- Job: keeps the inner rings of two bearings apart in the shoulder joint of a wafer robot's arm, and so sets their preload.
- Bearings: a matched flush pair, angular contact, 30 x 42 x 7 mm, back to back. Only the part of an inner ring's face up to 33.8 mm in diameter may be pressed on.
- Post: fixed, 30 mm h6, through both inner rings. A ring nut clamps the stack from above.
- Hub: turns round the part. Its inner shoulder parts the outer rings by 16.00 mm nominal, and each hub is measured. The shoulder's bore is 39 mm.
- Preload: about 280 N, which this pair reaches when its inner rings are drawn 0.01 mm closer than its outer rings.
- Surroundings: clean-room air; no flaking or rust.
- Quantity: 300 a year, two in each robot.

The length is what matters here. With the bearings back to back, the nut preloads them by drawing the inner rings together, so the spacer must be 0.01 mm shorter than the hub's shoulder: 15.99 mm nominal. Ordinary turning tolerances on two pieces would swamp that hundredth. Each spacer is therefore turned from bar and then ground to suit its own measured hub. The price is that the two must stay together as a pair.

The bore is 30.1 mm, which slides over the post with 0.05 mm a side. The outside is 33.64 mm, just inside the 33.8 mm that may press on the ring, and it leaves 2.7 mm to the turning hub. That makes a plain sleeve with a 1.77 mm wall. Its edges are broken by only 0.1 mm, to keep the narrow end faces wide.

303 stainless turns easily and needs no plating, which would change the ground length and could flake.

The part in build123d (millimetres):

```python
"""Shoulder spacer."""

import math
from build123d import *

SHOULDER_BEARING, SHOULDER_BEARING_Z = (30, 42, 7), (21, 44)
ARM_BEARING, ELBOW_BEARING_Z, WRIST_BEARING_Z = (20, 32, 7), (10, 33.5), (10, 18.5)
PRELOAD = 0.01  # each flush pair stands back to back, its spacer ground so much shorter than its own hub's shoulder: the nut closes that gap, with 200 N (280 in a shoulder)
LEAD_IN = 0.4


def chamfered(profile):
    """The corners of a turned profile (radius, height); a third number chamfers that corner."""
    corners = []
    for before, (r, z, *size), after in zip(profile[-1:] + profile[:-1], profile, profile[1:] + profile[:1]):
        steps = [(p, size[0] / math.dist(p[:2], (r, z))) for p in (before, after)] if size else [(before, 0)]
        corners += [(r + (p[0] - r) * t, z + (p[1] - z) * t) for p, t in steps]
    return corners


def turn(profile, mode=Mode.ADD):
    revolve(Face(Wire.make_polygon([(r, 0, z) for r, z in chamfered(profile)])), Axis.Z, mode=mode)


def sleeve(bore, d, low, high, edge=LEAD_IN):
    return [(bore / 2, low, edge), (d / 2, low, edge), (d / 2, high, edge), (bore / 2, high, edge)]


def ring_land(bearing):
    """The diameter up to which a shoulder may bear on the inner ring."""
    return bearing[0] + 0.32 * (bearing[1] - bearing[0])


SHOULDER_SPACER, ELBOW_SPACER, WRIST_SPACER = (sleeve(b[0] + 0.1, ring_land(b) - 0.2, 0, z[1] - z[0] - b[2] - PRELOAD, 0.1)
                                               for b, z in ((SHOULDER_BEARING, SHOULDER_BEARING_Z), (ARM_BEARING, ELBOW_BEARING_Z), (ARM_BEARING, WRIST_BEARING_Z)))
profile = SHOULDER_SPACER

with BuildPart() as piece:
    turn(profile)

result = piece.part
```
